We need the layer between a power transistor and the earthed metal seat under it. It must pass 24 W and insulate for 1,500 V AC. About 12 K across it is acceptable.

Take the axis of the transistor's M3 screw as datum. The case is a TO-247, 16 mm wide, and runs from 6.2 mm on one side of the axis to 14.8 mm on the other. Its screw hole is 3.6 mm. The seat is flat, 19.7 x 24.7 mm, and centred 4.3 mm from the axis, towards the long side. The screw goes through the layer into the seat, and a spring washer keeps up the pressure. The gap between case and seat is 0.5 mm. Epoxy is poured round everything later, and the free space beyond the seat is 1.3 mm at the end near the screw and at least 5 mm on the other sides.

The layer must conduct, insulate and follow small unevenness under the screw. Ceramic-filled silicone on glass cloth does all three, and it is cut from sheet on a steel-rule die. The sheet chosen has 3 W/mK, which is too little here.

At 0.5 mm it fills the given gap. The heat leaves a TO-247 only through the bare copper on its back, about 14 x 17 mm, or 200 mm² less the moulded ring round the hole. Under that the pad costs 24 x 0.0005 / (3 x 0.0002) = 20 K, 8 K more than allowed. Before it is made, the sheet must be changed for one of 5 W/mK, as thick and also rated for 1,500 V AC, which costs 24 x 0.0005 / (5 x 0.0002) = 12 K.

The outline is 20 x 25 mm, 2 mm beyond the case on every side. A current creeping round the edge has to cross that margin first. The corners are rounded to 2 mm.

The hole is 3.2 mm. It clears the M3 screw by 0.1 mm all round and is smaller than the transistor's own hole, so the pad covers the seat right up to the screw.

The model, in FreeCAD:

```python
"""Thermal pad."""

import FreeCAD as App
import Part
from FreeCAD import Vector

FET_W = 16
FET_L = 21
FET_HOLE_IN = 6.2
PAD_T, PAD_MARGIN, PAD_HOLE_D = 0.5, 2, 3.2
FET_MIDDLE = FET_L / 2 - FET_HOLE_IN
PAD_W, PAD_L = FET_W + 2 * PAD_MARGIN, FET_L + 2 * PAD_MARGIN

pad = Part.makeBox(PAD_W, PAD_L, PAD_T, Vector(-PAD_W / 2, FET_MIDDLE - PAD_L / 2, 0))
corners = [e for e in pad.Edges if e.BoundBox.ZLength > PAD_T / 2]
pad = pad.makeFillet(PAD_MARGIN, corners)
pad = pad.cut(Part.makeCylinder(PAD_HOLE_D / 2, PAD_T))

result = pad
Part.show(result)
```
